This is the side plate of a takeout robot's pedestal, which stands on a press and carries a long beam, mostly to one side. Two of them, with outer faces 110 mm apart, join a 360 mm long base plate below and a flange above. From the foot's centre the flange runs from -210 to 1,100 mm, with its underside 309 mm above the base plate. The beam needs support out to about 1,020 mm. A gusset 183 mm high meets the outer face at 109 mm on either side of the centre. With an arm hitting its stop at the beam's far end, the pair sees up to 3.2 kN m of bending at 760 mm out. Four hundred a year are needed.

Most of the bending is at the foot, so the plate is deepest there and tapers outward. It is 309 mm deep over the 356 mm long foot. The lower edge then rises to a knee at 767 mm, and from there to 1,020 mm the plate is 111 mm deep. The nose slants out to 1,085 mm and the heel back to -206 mm, which leaves the flange a little proud for welding.

I laser-cut it from 10 mm S235 and weld it. An opening 74 mm long and 32 mm deep is cut into the top edge at 800 mm, where 79 mm of depth remains. If the two sides alone took the 3.2 kN m there, the stress would be 3.2 × 10⁶ / (2 × 10 × 79² / 6) = 154 MPa, below the steel's 235. The flange and the beam above it share that load. The knee has a 40 mm radius.

The model, in build123d:

```python
"""Pedestal side. x runs from the foot's centre; y runs up from the underside of the 22 mm base plate, so the foot lies at y = 22."""

import math
from build123d import *

BASE_T = 22
PEDESTAL_T = 10
PEDESTAL_TOP = 331
FOOT_X = 178
HEEL_Z, HEEL_X = 240, -206
KNEE_X, NOSE_X, NOSE_Z, NOSE_TIP = 767, 1020, 220, 1085
SLOT_X, SLOT_L, SLOT_Z = 800, 74, 299
CUT = Mode.SUBTRACT


def outline(points):
    """A face inside (x, y) or (x, y, corner radius) points."""
    rim = []
    for before, (x, y, *radius), after in zip([points[-1], *points], points, [*points[1:], points[0]]):
        here = Vector(x, y)
        back, on = (Vector(*before[:2]) - here).normalized(), (Vector(*after[:2]) - here).normalized()
        if radius and radius[0]:
            half = math.radians(back.get_angle(on)) / 2
            leg, rise = radius[0] / math.tan(half), radius[0] / math.sin(half) - radius[0]
            rim.append((here + back * leg, here + (back + on).normalized() * rise, here + on * leg))
        else:
            rim.append((here,))
    edges = []
    for corner, following in zip(rim, [*rim[1:], rim[0]]):
        if len(corner) == 3:
            edges.append(Edge.make_three_point_arc(*corner))
        if (following[0] - corner[-1]).length > 1e-6:
            edges.append(Edge.make_line(corner[-1], following[0]))
    face = Face(Wire(edges))
    return face if face.normal_at().Z > 0 else -face


rim = [(-FOOT_X, BASE_T), (FOOT_X, BASE_T), (KNEE_X, NOSE_Z, 40), (NOSE_X, NOSE_Z, 20), (NOSE_TIP, PEDESTAL_TOP), (HEEL_X, PEDESTAL_TOP), (-FOOT_X - 4, HEEL_Z, 100)]
with BuildPart() as side:
    with BuildSketch():
        add(outline(rim))
        with Locations((SLOT_X, PEDESTAL_TOP)):
            RectangleRounded(SLOT_L, 2 * (PEDESTAL_TOP - SLOT_Z), 3, mode=CUT)
    extrude(amount=PEDESTAL_T)

result = side.part
```
